A 0.44 kg spray gun clamps onto this rod, which stands square on a robot's 5 mm thick steel bracket over a 9 mm hole. The gun's clamp is bored 16 mm and is 28 mm long; from the bracket's face its middle normally sits at 22 mm, and the painter must be able to slide it out at least another 45 mm and turn it to any angle. It lives in water-based paint and is wiped down daily, and 1,500 are needed a year.

The clamp fixes the diameter at 16 mm, and turning the gun to any angle asks for a plain round rod with no flat. Length follows from the slide: 22 + 45 + 14 mm for half the clamp is 81 mm, so I make it 90 mm, which allows 54 mm of travel.

The clamp would soon scrape off any coating as it is slid and turned, and wet paint and daily wiping would then rust plain steel, so the rod is bare stainless 304, turned from bar.

An M8 screw comes through the bracket's 9 mm hole into a thread in the rod's end. The thread is 22 mm deep, so a 25 mm screw through 5 mm of bracket has 20 mm in the rod and does not bottom. Round the thread 4 mm of wall is left. Both ends are chamfered 0.5 mm so the clamp slides on easily.

The model, in CadQuery:

```python
"""Gun rod."""

import cadquery as cq

LEAD_IN = 0.5
PITCH = 1.25  # M8

ROD_D = 16
ROD_LENGTH = 90

# bracket screw
d, depth = 8, 22
core, bottom = d - PITCH, depth + 2 * PITCH

blank = (
    cq.Workplane("XY")
    .circle(ROD_D / 2)
    .extrude(ROD_LENGTH)
    .faces("<Z or >Z")
    .edges()
    .chamfer(LEAD_IN)
)

cutter = (
    cq.Workplane("XZ")
    .polyline([
        (0, 0),
        (d / 2, 0),
        (d / 2, depth),
        (core / 2, depth),
        (core / 2, bottom),
        (0, bottom + 0.18 * core),
    ])
    .close()
    .revolve(360, (0, 0), (0, 1))
)

result = blank.cut(cutter)
```
